- Job: joins the heads of two mast posts and carries a spinning scanner ahead of them, on an indoor robot.
- Datum: midway between the posts' axes, on their top faces.
- Posts: 30 mm square, 75 mm to each side, each with an M8 screw from above.
- Two corner brackets underneath brace the posts: M6 screws from below, 42 mm to each side.
- Scanner, on top: 103 mm across, 0.83 kg, its axis 105 mm ahead. One central M6 screw from below, and two 4 mm pins 44 mm to each side.
- Inertial unit, underneath: two M4 screws from below, 22 mm to each side and 135 mm ahead.
- Load: 100 N down on the scanner, from a hand.
- The scanner leaves no room for nuts above the inertial unit.
- 3 a year.

A flat plate gives both sensors one common face, so I cut it by laser from 6.35 mm 6061-T6 and anodise it. The thickness comes from the threads. Brackets and inertial unit are screwed from below straight into the plate, since the scanner leaves no room for nuts above the unit, and 6.35 mm gives an M6 thread six turns.

The rear is 180 mm wide and covers both post heads. From there the sides taper to the scanner's 103 mm, and the front is rounded to the scanner's own radius, so no corner stands out beneath it.

Strength is ample. The worst load is a hand on the scanner's front rim, 142 mm ahead of the posts' front faces. There 100 N gives 14.2 N m. Even if only the 60 mm of plate over the posts carries it, on 403 mm3, that is 35 MPa, and 6061-T6 yields at about 240 MPa.

The post holes are 9 mm and the scanner's screw hole 6.6 mm. The pin holes are drilled to 4.2 mm, since they set the scanner's heading.

The model, in build123d:

```python
"""Mast plate. y = 0 lies 465 mm behind the posts' axes, and -y points ahead; z = 0 is at the posts' top faces."""

from build123d import *

X, Y, Z = Vector(1, 0, 0), Vector(0, 1, 0), Vector(0, 0, 1)
CUT = Mode.SUBTRACT
THICK_PLATE = 6.35
CLEAR = {3: 3.4, 4: 4.5, 5: 5.5, 6: 6.6, 8: 9, 12: 13}
BAR = 30
PORTAL_Y = MAST_Y, STAND_Y, SIGNAL_Y = -465, -180, 160  # only MAST_Y is used here: the posts' axes
MAST_X = 75
LIDAR_Y = -570
LIDAR_D = 103
LIDAR_PINS = 44
IMU_Y = -600
IMU_EARS = 22
GUSSET_HOLE = 18


def at(point, way=Z, across=None):
    """The place whose z axis points that way."""
    way = Vector(way).normalized()
    return Location(Plane(Vector(point), x_dir=across or (X if abs(way.X) < 0.9 else Y), z_dir=way))


def both(half):
    return -half, half


def pegs(points, way, d, length, mode=Mode.ADD):
    with Locations(*[at(p, way) for p in points]):
        Cylinder(d / 2, length, align=(Align.CENTER, Align.CENTER, Align.MIN), mode=mode)


def holes(points, way, d, depth):
    pegs(points, way, d, depth, CUT)


x = MAST_X + BAR / 2
with BuildPart() as plate:
    with BuildSketch():
        Polygon((x, MAST_Y + BAR / 2), (-x, MAST_Y + BAR / 2), (-x, MAST_Y - BAR / 2), (-LIDAR_D / 2, MAST_Y - 50), (-LIDAR_D / 2, LIDAR_Y),
                (LIDAR_D / 2, LIDAR_Y), (LIDAR_D / 2, MAST_Y - 50), (x, MAST_Y - BAR / 2), align=None)
        with Locations((0, LIDAR_Y)):
            Circle(LIDAR_D / 2)
    extrude(amount=THICK_PLATE)
    holes([(u, MAST_Y, 0) for u in both(MAST_X)], Z, CLEAR[8], THICK_PLATE)
    holes([(u, MAST_Y, 0) for u in both(MAST_X - BAR / 2 - GUSSET_HOLE)], Z, 6, THICK_PLATE)
    holes([(0, LIDAR_Y, 0)], Z, CLEAR[6], THICK_PLATE)
    holes([(u, LIDAR_Y, 0) for u in both(LIDAR_PINS)], Z, 4.2, THICK_PLATE)
    holes([(u, IMU_Y, 0) for u in both(IMU_EARS)], Z, 4, THICK_PLATE)

result = plate.part
```
